- Fixes one end of a bent stainless wire, 6 mm thick, that pushes yarn cops out of a turning gripper wheel.
- Mounting face: the flat front of an upright 20 mm square tube with two M5 bolt holes on its centre line.
- Datum: the wire's axis, which meets that face squarely on the centre line. The bolts lie 12 mm above and 12 mm below.
- Load: 10 N at the wire's far end, up to 400 mm from the foot.
- The wire must come off with its foot for adjustment by bending.
- Lint and yarn around it. 200 a year.

The wire acts as a long lever: 10 N at 400 mm puts 4 N m into the foot. A butt weld on the surface would take all of that in its toe. So the wire passes through a 6.2 mm hole, ends flush with the back and is welded there. The bead is then ground flush, because the back lies on the tube.

The plate is 20 mm wide, like the tube, and 44 mm high, which leaves 10 mm beyond each bolt's centre. At the wire hole 13.8 mm of width remains. In 4 mm plate that is 37 mm³ on each side of the hole's middle, and half the moment gives 2,000/37 = 54 MPa.

Stainless 304 matches the wire, so the weld needs no paint and yarn slides over it. The blank is cut by laser and stays flat. Its two 5.5 mm holes take M5 bolts through the tube, and the corners are rounded to 3 mm.

The part in build123d (millimetres):

```python
"""Stripper foot. Drawn with y up; the wire's axis is at x = 130, y = 1022, and the back, which lies on the tube, is at z = 4."""

import math
from build123d import *

NEAR, FAR = BOTH = (-1, 1)  # below and above the wire


def sin(degrees):
    return math.sin(math.radians(degrees))


def cos(degrees):
    return math.cos(math.radians(degrees))


CLEAR = {3: 3.4, 4: 4.5, 5: 5.5, 6: 6.6, 8: 9, 10: 11}
TUBE = 20
WIDTH = 280
OUTER, MIDDLE, INNER = WIDTH / 2, WIDTH / 2 - TUBE / 2, WIDTH / 2 - TUBE  # x of the plate's edges and middle
LUG_T = 4
STRIPPER_Z = 1022
STRIPPER_D = 6
STRIPPER_BOLT_Z = [STRIPPER_Z + s * 12 for s in BOTH]


def eased(points, sizes, closed):
    """Lines through points; each corner is rounded by its size, or chamfered if that is negative."""
    points, spans = [Vector(*p) for p in points], []
    for k, (p, size) in enumerate(zip(points, sizes)):
        if not size or not closed and k in (0, len(points) - 1):
            spans.append((p, None, p))
            continue
        back, on = (points[k - 1] - p).normalized(), (points[(k + 1) % len(points)] - p).normalized()
        half = back.get_angle(on) / 2
        leg = -size if size < 0 else size * cos(half) / sin(half)
        crest = p + (back + on).normalized() * size * (1 / sin(half) - 1) if size > 0 else None
        spans.append((p + back * leg, crest, p + on * leg))
    edges = []
    for k, (start, crest, end) in enumerate(spans):
        if sizes[k] and (end - start).length > 1e-6:
            edges.append(Edge.make_line(start, end) if crest is None else Edge.make_three_point_arc(start, crest, end))
        following = spans[(k + 1) % len(spans)][0]
        if (closed or k < len(spans) - 1) and (following - end).length > 1e-6:
            edges.append(Edge.make_line(end, following))
    return edges


def outline(corners, mode=Mode.ADD):
    """In a sketch: a face through corners (x, y) or (x, y, radius); a negative radius is a chamfer."""
    face = Face(Wire(eased([c[:2] for c in corners], [c[2] if len(c) > 2 else 0 for c in corners], True)))
    add(face if face.normal_at().Z > 0 else -face, mode=mode)


def rectangle(x0, x1, y0, y1, radius=0, mode=Mode.ADD):
    outline([(x0, y0, radius), (x1, y0, radius), (x1, y1, radius), (x0, y1, radius)], mode)


def holes(d, points):
    with Locations(*points):
        Circle(d / 2, mode=Mode.SUBTRACT)


with BuildPart() as foot:
    with BuildSketch():
        rectangle(INNER, OUTER, STRIPPER_BOLT_Z[0] - 10, STRIPPER_BOLT_Z[1] + 10, 3)
        holes(STRIPPER_D + 0.2, [(MIDDLE, STRIPPER_Z)])
        holes(CLEAR[5], [(MIDDLE, z) for z in STRIPPER_BOLT_Z])
    extrude(amount=LUG_T)

result = foot.part
```
